Needed: the first moving segment of a prosthetic finger, 200 a year. Datum: x forward, z toward the palm, y = 0 in mid-plane.
- Knuckle pin, 2.5 mm, fixed in this part at x 0, z 4.5. It turns in a fixed base 8.6 wide, which comes through the palm side at x −5.5 to 3 when the finger bends 90°. With the finger open, the base's 3.8 mm rib reaches into the palm wall as far as x 4.5.
- Fingertip pin, 2 mm, fixed at x 35, z −0.8. The fingertip's bearing is 8.6 wide.
- A 1.5 mm drive link in mid-plane pushes a 2 mm pin at x −5.5, z −5.0 with up to 210 N.
- Two 1.5 mm couplers run inside, 2.75 to 4.25 either side of mid-plane. Their 2 mm base pin, at x 4.4, z 0.55, is fitted after this part.
- Open, the tail rests on a face at x −10.5, z −6 to −3, with 144 N. The fingertip's heel presses back at x 34.5, z −7.2 to −4.8, with about 120 N.
- Hand notch: 15.6 wide.

Couplers and bearings have to run inside, so the segment is a hollow box with a 9.1 mm gap. The cheeks are 2.65 mm thick at the knuckle and 2.95 at the front fork. At 14.4 and 15 mm overall it clears the 15.6 mm notch.

The palm side is open over the whole 9.1 mm gap as far as x 3.8, for the base. From there the palm wall has a 5 mm slot for the base's rib. A tapping screw across the slot ties the walls together where it weakens them. Round the knuckle pin each cheek grows into a boss of 3.5 mm radius.

Two bosses reach inward beside the drive link and leave it a 2 mm slot, so its pin is held close to the load. The back wall is 1.6 mm thick and runs out to x 34.5 to meet the fingertip's heel. Holes of 2.4 mm let the couplers' pin in from the side.

PLA, printed on its back: bending runs along the layers. Each pin's two seats are reamed in line.

The part in CadQuery (millimetres):

```python
"""Proximal segment."""

import math
import cadquery as cq

PIN_TIGHT = 1.985
ROOT_TIGHT = 2.49
SHEET = 1.5
PLAY = 0.25
LEAD_IN = 0.3
M2_CLEAR = 2.4
PILOT = 1.8
KNUCKLE = (0, 4.5)
MIDDLE_JOINT = (35, -0.8)
PROXIMAL_WIDTH, FORK_WIDTH, FORK_GAP, FORK_END = 14.4, 15, 9.1, 4.7
PROXIMAL_TOP, PROXIMAL_BOTTOM, PROXIMAL_TAIL, PROXIMAL_PLATE, PROXIMAL_WALL = 6.2, -7.2, -10.5, 27, 1.6
BARREL = 3
RIB_SLOT = (13.5, 5)
CROSS_SCREW = (7.3, 3.5)
CROSS_SEAT = -5.8
KNUCKLE_BOSS, BOSS_FLANK = 3.5, 4.6  # radius of the eye round the knuckle's pin in each cheek, and where it runs out into the top face
TAIL_STOP = (-6, -3)
TIP_HEEL = [(-0.5, -4), (-0.5, -6.4), (2.5, -6.4), (6.2, -4.2), (6.2, 0)]
CRANK = (11, 240)
BASE_CRANK = (5.9, -42)


def polar(centre, radius, angle):
    return (centre[0] + radius * math.cos(math.radians(angle)), centre[1] + radius * math.sin(math.radians(angle)))


CRANK_PIN = polar(KNUCKLE, *CRANK)
BASE_PIN = polar(KNUCKLE, *BASE_CRANK)


def block(x, width, z):
    """A box from x[0] to x[1] and z[0] to z[1], centred across y."""
    return (
        cq.Workplane("XY")
        .box(x[1] - x[0], width, z[1] - z[0], centered=(False, True, False))
        .translate((x[0], 0, z[0]))
    )


def cross_rod(point, y, d):
    return cq.Workplane("XZ", origin=(point[0], y[1], point[1])).circle(d / 2).extrude(y[1] - y[0])


def cross_bore(point, y, d):
    """A hole from face to face, with a lead-in at each open mouth."""
    r = d / 2
    profile = [
        (0, y[0]),
        (r + LEAD_IN, y[0]),
        (r, y[0] + LEAD_IN),
        (r, y[1] - LEAD_IN),
        (r + LEAD_IN, y[1]),
        (0, y[1]),
    ]
    return (
        cq.Workplane("XY", origin=(point[0], 0, point[1]))
        .polyline(profile)
        .close()
        .revolve(360, (0, 0, 0), (0, 1, 0))
    )


def prism(points, width):
    """A side view, drawn in x and z, centred across y."""
    return cq.Workplane("XZ", origin=(0, width / 2, 0)).polyline(points).close().extrude(width)


def both(width):
    return (-width / 2, width / 2)


end, drop = MIDDLE_JOINT
proximal = (
    block((PROXIMAL_TAIL, PROXIMAL_PLATE), PROXIMAL_WIDTH, (PROXIMAL_BOTTOM, PROXIMAL_TOP))
    .edges("|X")
    .fillet(2.2)
)

flanks = [
    (-BOSS_FLANK, 3),
    (BOSS_FLANK, 3),
    (BOSS_FLANK, PROXIMAL_TOP),
    polar(KNUCKLE, KNUCKLE_BOSS - 0.05, 62),
    polar(KNUCKLE, KNUCKLE_BOSS - 0.05, 118),
    (-BOSS_FLANK, PROXIMAL_TOP),
]
boss = prism(flanks, PROXIMAL_WIDTH).union(cross_rod(KNUCKLE, both(PROXIMAL_WIDTH), 2 * KNUCKLE_BOSS))
tail = [(PROXIMAL_TAIL, TAIL_STOP[0]), (PROXIMAL_TAIL + 1.2, PROXIMAL_BOTTOM), (PROXIMAL_TAIL, PROXIMAL_BOTTOM)]
proximal = proximal.union(boss).cut(prism(tail, FORK_WIDTH))

fork = prism(
    [
        (20, 4.6),
        (20, -6.2),
        (PROXIMAL_PLATE, -6.2),
        (end, drop - FORK_END),
        (end, drop + FORK_END),
        (PROXIMAL_PLATE, 4.6),
    ],
    FORK_WIDTH,
).union(cross_rod(MIDDLE_JOINT, both(FORK_WIDTH), 2 * FORK_END))
step = [
    (PROXIMAL_PLATE - 5, 7),
    (PROXIMAL_PLATE - 5, 5.7),
    (PROXIMAL_PLATE - 1, 5.5),
    (PROXIMAL_PLATE - 1, 0),
    (40, 0),
    (40, 7),
]
proximal = (
    proximal
    .union(block((20, end + TIP_HEEL[0][0]), FORK_GAP + 2.4, (PROXIMAL_BOTTOM, drop)))  # back wall, out to the fingertip's heel
    .union(fork)
    .cut(block((-20, 50), FORK_GAP, (PROXIMAL_BOTTOM + PROXIMAL_WALL, PROXIMAL_TOP - PROXIMAL_WALL + 0.1)))
    .cut(block((-20, BARREL + 0.8), FORK_GAP, (0, 10)))
    .cut(block((-20, -2.5), FORK_GAP, (-10, 0)))
    .cut(block((end + TIP_HEEL[0][0], 50), FORK_GAP, (-10, 0)))
    .cut(prism(step, FORK_GAP))  # step for the curled tip
    .cut(block((0, RIB_SLOT[0]), RIB_SLOT[1], (0, 10)).edges("|Z").fillet(1))
)

for side in (1, -1):
    cheek = sorted((side * (SHEET / 2 + PLAY), side * (PROXIMAL_WIDTH / 2 - 0.2)))
    proximal = proximal.union(cross_rod(CRANK_PIN, cheek, 5.2))
proximal = proximal.cut(block((-20, 50), 20, (-10, PROXIMAL_BOTTOM)))

for pin, width, d in (
    (KNUCKLE, PROXIMAL_WIDTH, ROOT_TIGHT),
    (MIDDLE_JOINT, FORK_WIDTH, PIN_TIGHT),
    (CRANK_PIN, PROXIMAL_WIDTH, PIN_TIGHT),
):
    proximal = proximal.cut(cross_bore(pin, both(width), d))

proximal = (
    proximal
    .cut(cross_rod(CROSS_SCREW, (-10, CROSS_SEAT), 4.8))  # the screw ties the walls together across the slot
    .cut(cross_rod(CROSS_SCREW, (CROSS_SEAT, 10), PILOT))
    .cut(cross_rod(BASE_PIN, both(20), M2_CLEAR))  # way in and out for the couplers' pin
)

result = proximal
```
